Four of these carry a 55 g H0 van on 16.5 mm gauge track. Both running rails have the same polarity, so the wheels needn't be insulated.

- Axle: 2.0 mm diameter, with a knurled seat 2.1 mm across and 2.7 mm long. The wheel presses on from the axle's end, back first, and must stay put and run true.
- The backs stand 14.0 mm apart. The axle's centre lies 5.75 mm above the rail top.
- The flange may be up to 1.6 mm deep.
- Bearing plates stand 12.3 mm from the van's centreline, and the axle can shift 0.25 mm sideways.
- The floor is 9.4 mm above the axle's centre.
- The wheelset should steer itself to the middle of the track, down to 360 mm curves.
- Load about 0.14 N a wheel, indoors.
- 400,000 a year.

At 400,000 a year a zinc die casting gives tread, flange and a dished face in one shot. Only the bore needs machining. The metal is fed through the centre, so reaming the 2.0 mm bore also removes the gate.

The tread is 11.5 mm across at mid-width and coned 3°, which steers the wheelset to the centre of straight track. On a 360 mm curve it can't: the outer wheel would have to roll on a radius 0.26 mm larger than the inner one (5.75 × 16.5 / 360), and the 0.25 mm that the wheelset can shift each way between the rails yields only 0.03 mm. There the flange guides it, so the wish for self-steering is met on straight track only. To meet it on the curve too, the cone would have to be about 28°, which is no usable tread, so it stays at 3°. The flange is 14.4 mm across, 1.45 mm deep, and the mould parts on its crest. The wheel is 3.3 mm wide, so its face lies 10.3 mm from the van's centreline, 2 mm short of the bearing plate before end float.

The face is dished to a 1.6 mm web with 6° of draft, which saves zinc and lets the casting release. The hub keeps the full width and is 3.8 mm across, with 0.9 mm of metal round the bore to hold the press fit. A 0.2 mm chamfer at the back leads the axle in.

The part in CadQuery (millimetres):

```python
"""Wheel. Coned tread, flange and dished face; the back lies on z = 0."""

from math import radians, tan
import cadquery as cq

TREAD_D = 11.5
FLANGE_D = 14.4
FLANGE_T = 1
WHEEL_W = 3.3
CONE = 3
BACK_D, CREST = 12.3, (0.1, 0.6)  # the flange tapers from the flat back to its crest
HUB_D, RIM_D, WEB_T, WEB_DRAFT = 3.8, 9.6, 1.6, 6  # dished face
AXLE_D = 2
BORE_LEAD = 0.2
bore = AXLE_D

cone, draft = tan(radians(CONE)) * (WHEEL_W - FLANGE_T) / 2, tan(radians(WEB_DRAFT)) * (WHEEL_W - WEB_T)
points = [
    (bore / 2, 0),
    (BACK_D / 2, 0),
    *[(FLANGE_D / 2, z) for z in CREST],
    (TREAD_D / 2 + cone, FLANGE_T),
    (TREAD_D / 2 - cone, WHEEL_W),
    (RIM_D / 2, WHEEL_W),
    (RIM_D / 2 - draft, WEB_T),
    (HUB_D / 2 + draft, WEB_T),
    (HUB_D / 2, WHEEL_W),
    (bore / 2, WHEEL_W),
    (bore / 2, 0),
]
half = (
    cq.Sketch()
    .polygon(points)
    .vertices()
    .filter(lambda v: CREST[1] + 0.01 < v.Y < WHEEL_W - 0.01)
    .fillet(0.4)
    .reset()
    .vertices()
    .filter(lambda v: v.X > FLANGE_D / 2 - 0.01 or v.X > bore and v.Y > WHEEL_W - 0.01)
    .fillet(0.25)
    .reset()
)
wheel = (
    cq.Workplane("XZ")
    .placeSketch(half)
    .revolve(360, (0, 0, 0), (0, 1, 0))
    .faces("<Z")
    .edges(cq.selectors.RadiusNthSelector(0))
    .chamfer(BORE_LEAD)
)

result = wheel
```
